At the top of a trombone's hand slide one leg must plug into the bell section. Distances run forward from the part's rear tip.

- Bell side: a socket tapering 1 in 20 on the diameter, 14.5 mm at the tip, with its mouth at 24 mm. A captive nut, M20 x 0.75, has its thread from 24 to 32 mm when tight.
- Slide side: the inner tube, 14 mm outside and 13.4 mm inside, starts at 42.5 mm. A barrel with a 15.3 mm bore slips on from the front; its rear face stops at 62.5 mm, and a step inside it at 70 mm carries a felt washer, which your part must meet flush.
- A brace foot, 13 mm across, sits on the side at 55.5 mm.

Carried by the slide, the bell section twists this joint with 0.7 N m, at whatever angle the player chose. Breath and sweat reach it. Quantity: 1,000 yearly.

Everything lies on one axis, so the part is turned from nickel silver bar, 70 mm long.

The taper runs 26 mm, from 14.5 to 15.8 mm, 2 mm past the socket's mouth, so it can always be drawn tight. With friction of 0.15 and a 7.6 mm mean radius, each newton of pull holds about 6.5 N mm, so 0.7 N m needs some 110 N from the nut. The M20 x 0.75 thread follows, 9.5 mm long, and engages the nut over 6 mm.

Ahead of it a 16 mm neck carries the brace. It steps down to a 15.2 mm spigot at 62.5 mm, which stops and locates the barrel, and the spigot's end lies flush with the barrel's step to complete the felt's floor.

The bore is 13.4 mm, level with the inner tube, which sits in a 14.1 mm counterbore. The tip keeps 0.55 mm of wall.

The model, in OpenSCAD:

```openscad
// Tenon. Its taper enters the bell receiver, and its thread takes the bell nut.

$fn = 96;

GAP = 0.1;  // solder room on a diameter
EDGE = 0.3;
LINE_W = 0.5;  // turned ornamental lines
LINE_DEEP = 0.15;
TAPER = 1 / 20;  // on the diameter
THREAD_D = 20;
BORE = 13.4;
INNER_D = 14;
INNER_X = -65;
BARREL_L = 45;
CAVITY_L = 37.5;
NECK_D = 16;
NECK_LINE = 21;
SPIGOT_D = 15.2;
TENON_X = -107.5;
TENON_D = 14.5;
TENON_L = 26;
TENON_THREAD_L = 9.5;

shoulder = -BARREL_L - TENON_X;
end = -CAVITY_L - TENON_X;
neck = TENON_L + TENON_THREAD_L;
seat = INNER_X - TENON_X;
line = shoulder - NECK_LINE;
chamfer = 2 * EDGE;

// Half section: radius, height
rotate_extrude()
    polygon([
        // taper
        [BORE / 2, 0],
        [TENON_D / 2, 0],
        [(TENON_D + TENON_L * TAPER) / 2, TENON_L],
        // thread
        [THREAD_D / 2 - chamfer, TENON_L],
        [THREAD_D / 2, TENON_L + chamfer],
        [THREAD_D / 2, neck - chamfer],
        [THREAD_D / 2 - chamfer, neck],
        // neck and its line
        [NECK_D / 2, neck],
        [NECK_D / 2, line],
        [NECK_D / 2 - LINE_DEEP, line],
        [NECK_D / 2 - LINE_DEEP, line + LINE_W],
        [NECK_D / 2, line + LINE_W],
        [NECK_D / 2, shoulder],
        // spigot
        [SPIGOT_D / 2, shoulder],
        [SPIGOT_D / 2, end],
        // counterbore
        [(INNER_D + GAP) / 2, end],
        [(INNER_D + GAP) / 2, seat],
        [BORE / 2, seat]
    ]);
```
